Robot builders bolt wheels, legs and links to this horn with M3 or 4-40 screws, at several distances from the axis up to 16 mm. It fits a servo's plastic output shaft with the standard 25-tooth spline, 5.9 mm over and 5.4 mm under the teeth, which run from 0.6 to 3.9 mm below the shaft's end; the fixed case begins 3.6 mm below that end, and a 2.6 mm screw with a head 5 mm across and 2.2 mm high enters the shaft and should not stand proud. The shaft gives 0.67 N m at stall, all of which may act on one outer screw, and 20,000 horns a year are needed for indoor use.

The worst load is 0.67 / 0.016 = 42 N on a single outer hole. Screws will also be fitted and removed many times, which favours metal. A380 is die cast, then drilled, grooved, broached, painted and tapped. The socket is plugged for painting, as a coat of paint would take up the spline's play.

Four tapered arms carry twelve holes: four tapped M3 at a radius of 6.7 mm, and eight of 3.2 mm at 11.3 and 16 mm. The plate is 2.8 mm thick. With 42 N at the tip, the section through the innermost hole sees about 17 MPa, so the arms are far from their limit.

The four innermost holes are tapped so that their screws go in from above: an M3 head or nut, 5.5 mm across, would reach in to 3.95 mm from the axis under the plate, where the hub and its fillet reach out to 5.0 mm. They are drilled 2.5 mm, and tapped after painting to keep the threads clean. Their screws may stand out 3.5 mm at most under the plate, as the case lies 3.7 + 0.3 = 4.0 mm below it. 4-40 screws use the outer eight.

The 9 mm hub holds a socket 3.3 mm deep, which bottoms on the shaft's end and leaves 0.3 mm over the case. The last 0.6 mm is a relief groove of 6.2 mm, where the broach runs out and its chips break off. That leaves 2.7 mm of spline, with 0.05 mm of play for a push fit.

A recess 6.1 mm across and 2.2 mm deep sinks the screw head, over a 1 mm floor.

CAD program (CadQuery, mm):

```python
"""Horn. z = 0 is the hub's lower face, 3.3 mm below the shaft's end, and the arms are at the top; SHAFT_TOP and HORN_Z are heights above the servo's foot."""

import math
import cadquery as cq

STEP_DRAFT = 1.0
LEAD_IN = 0.3
EDGE_R = 0.5
SPLINE_TEETH, SPLINE_OD, SPLINE_ROOT, SPLINE_PLAY = 25, 5.9, 5.4, 0.05  # the standard 25T servo spline, a push fit
SHAFT_TOP = 43.1
SOCKET_BORE = 5.4
HORN_HOLES, HORN_HOLE_D = (6.7, 11.3, 16.0), 3.2  # the outer eight clear M3 and 4-40 screws
HORN_TAP_D = 2.5  # the inner four are tapped M3 after painting, as the hub leaves no room for a head or nut beneath
HORN_TIP_R, HORN_TAPER, HORN_NOTCH_R, HORN_BREAK = 3.1, 3.5, 1.2, 0.15
HORN_RECESS_D = 6.1
HORN_Z, HORN_H, HORN_T = 39.8, 6.5, 2.8
HORN_HUB_D, HORN_RECESS_H, HORN_BORE, HORN_DRAFT = 9.0, 2.2, 2.8, 2  # the screw's head lies flush
SOCKET_H, RELIEF_D, RELIEF_W = SHAFT_TOP - HORN_Z, 6.2, 0.6  # the broach runs out in the relief groove, where its chips break off


def circles_at(body, z, *diameters):
    """The round edges of the given diameters at a height."""
    return body.edges("%CIRCLE").filter(
        lambda e: abs(e.Center().z - z) < 1e-4 and any(abs(2 * e.radius() - d) < 0.02 for d in diameters)
    )


def polar(r, angle):
    return (r * math.cos(angle), r * math.sin(angle))


def spline_points(play=0.0):
    """Corners of the 25T serration, with so much play on the diameter."""
    step = 2 * math.pi / SPLINE_TEETH
    corners = ((SPLINE_ROOT, -0.42), (SPLINE_OD, -0.1), (SPLINE_OD, 0.1), (SPLINE_ROOT, 0.42))
    return [polar((d + play) / 2, (k + part) * step) for k in range(SPLINE_TEETH) for d, part in corners]


def horn_outline():
    """Four tapered arms on the diagonals."""
    taper, reach = math.radians(HORN_TAPER), HORN_HOLES[-1]
    root = HORN_TIP_R / math.cos(taper) + reach * math.tan(taper)
    x, y = reach + HORN_TIP_R * math.sin(taper), HORN_TIP_R * math.cos(taper)

    # the notch between two arms: its sharp corner, and where its rounding begins and is deepest
    corner = root / (1 + math.tan(taper))
    half = math.pi / 4 + taper
    run = HORN_NOTCH_R / math.tan(half)
    notch_x, notch_y = corner + run * math.cos(taper), corner - run * math.sin(taper)
    notch_depth = corner * math.sqrt(2) + HORN_NOTCH_R / math.sin(half) - HORN_NOTCH_R

    def turned(px, py, angle):
        return polar(math.hypot(px, py), math.atan2(py, px) + angle)

    outline = cq.Workplane("XY", origin=(0, 0, HORN_H - HORN_T)).moveTo(*turned(notch_x, -notch_y, math.pi / 4))
    for k in range(4):
        angle = math.pi / 4 + k * math.pi / 2
        outline = (
            outline.lineTo(*turned(x, -y, angle))
            .threePointArc(polar(reach + HORN_TIP_R, angle), turned(x, y, angle))
            .lineTo(*turned(notch_x, notch_y, angle))
            .threePointArc(polar(notch_depth, angle + math.pi / 4), turned(notch_x, -notch_y, angle + math.pi / 2))
        )
    return outline.close()


def horn_blank():
    """The outside of the horn: arms and hub."""
    arms = horn_outline().extrude(HORN_T, taper=STEP_DRAFT).faces(">Z").edges().chamfer(HORN_BREAK)
    hub_h = HORN_H - HORN_T
    hub_foot_r = HORN_HUB_D / 2 - hub_h * math.tan(math.radians(HORN_DRAFT))
    hub = cq.Workplane(obj=cq.Solid.makeCone(hub_foot_r, HORN_HUB_D / 2, hub_h)).faces("<Z").edges().chamfer(LEAD_IN)
    blank = arms.union(hub)
    return circles_at(blank, hub_h, HORN_HUB_D).fillet(EDGE_R)


horn = (
    horn_blank()
    .faces(">Z")
    .workplane(origin=(0, 0, HORN_H))
    .cboreHole(HORN_BORE, HORN_RECESS_D, HORN_RECESS_H)
)
for radius in HORN_HOLES:
    horn = horn.polarArray(radius, 45, 360, 4).hole(HORN_TAP_D if radius == HORN_HOLES[0] else HORN_HOLE_D)
horn = circles_at(horn, HORN_H, HORN_HOLE_D, HORN_RECESS_D).chamfer(HORN_BREAK)
horn = circles_at(horn, HORN_H, HORN_TAP_D).chamfer(LEAD_IN)  # leads the tap in

socket = cq.Workplane("XY").circle(SOCKET_BORE / 2).extrude(SOCKET_H)
lead_in = cq.Workplane(obj=cq.Solid.makeCone(SOCKET_BORE / 2 + LEAD_IN, SOCKET_BORE / 2, LEAD_IN))
relief = cq.Workplane("XY", origin=(0, 0, SOCKET_H - RELIEF_W)).circle(RELIEF_D / 2).extrude(RELIEF_W)
spline = cq.Workplane("XY").polyline(spline_points(SPLINE_PLAY)).close().extrude(SOCKET_H - RELIEF_W)  # 25T servo spline

result = horn.cut(socket).cut(lead_in).cut(relief).cut(spline)
```
